A toy's leg slides 12 mm in the wall of its body and must stay where it is put. This spring supplies the friction. Datum: centre of its seat on a plastic carrier, z away from the seat, y along the slide, mm.
- Carrier: seat 9 long in x, between two rails 8 apart in y and 0.8 high. A collar of 4.48 diameter at the centre must hold the spring during assembly.
- Body wall: flat zinc, 1.17 to 1.28 above the seat, out to x ±10.5. A slot takes up its middle, to x ±2.3.
- Press on the wall with about 4.4 N on each side of the slot, the same in both directions of slide.
- 200,000 a year.

With barely 1.2 mm of height there is no room for a coil spring, but a flat leaf fits, and hard 301 strip 0.25 thick can be stamped in a progressive die.

Two arms reach out past the slot, across the slide, so they rub alike both ways. Each rises at 14° to a rounded crest 8.6 from the centre, then turns away in a short toe that can't dig in. That is nearly the shape as fitted: the crests are drawn 1.31 high, and the wall holds them at 1.17 to 1.28. Formed 5° steeper than drawn, the strip would be pressed back 0.42 to 0.54. With the middle's bending included, each crest gives about 8 N/mm, so that is only 3.4 to 4.3 N. The strip must be formed 6° steeper than drawn: pressed back 0.50 to 0.61, it gives 4.0 to 4.9 N.

The arms are 3.2 wide. At 4.9 N the stress at their root is 4.9 × 4.5 / (3.2 × 0.25² / 6) = 660 MPa, well within hard 301.

The middle is eight-sided, 7.8 across, and fits between the rails. Its 4.4 hole presses onto the collar and leaves 3.4 of strip beside it, so the middle bends about as much as the arms do.

The model, in build123d:

```python
"""Friction leaf."""

from functools import cache
from math import cos, pi, radians, sin, tan
from build123d import *

R = 16  # radius of the toy's body; here it only reaches past the strip's faces
LEAF_T, LEAF_W, LEAF_BEND_R = 0.25, 7.8, 1.5
LEAF_HOLE = 4.4
LEAF_ARM_W = LEAF_W * tan(pi / 8)  # a side of its eight-sided middle
LEAF_FLAT, LEAF_ARM, LEAF_TOE = 8.2, 4.6, 1.1
LEAF_ANGLE = 14
CUT, KEEP = Mode.SUBTRACT, Mode.INTERSECT
FAR = 50  # past every piece


@cache
def make_friction_leaf():
    """Lies on z = 0. Each arm rises to a crest that rubs on the body's wall, and ends in a toe that turns away."""
    rise = radians(LEAF_ANGLE)
    knee = Vector(LEAF_FLAT / 2, LEAF_T / 2)
    crest = knee + Vector(cos(rise), sin(rise)) * LEAF_ARM
    toe = crest + Vector(cos(rise), -sin(rise)) * LEAF_TOE
    with BuildPart() as leaf:
        with BuildSketch(Plane.XZ):
            with BuildLine():
                FilletPolyline(*[(-p.X, p.Y) for p in (toe, crest, knee)], knee, crest, toe, radius=LEAF_BEND_R + LEAF_T / 2)
            trace(line_width=LEAF_T)
        extrude(amount=LEAF_W / 2, both=True)
        # the arms are narrow, so that they bend as much as the middle does beside its hole
        with BuildSketch():
            RegularPolygon(LEAF_W / 2, 8, major_radius=False, rotation=22.5)
            Rectangle(FAR, LEAF_ARM_W)
            Circle(LEAF_HOLE / 2, mode=CUT)
        extrude(amount=R, both=True, mode=KEEP)
    return leaf.part


result = make_friction_leaf()
```
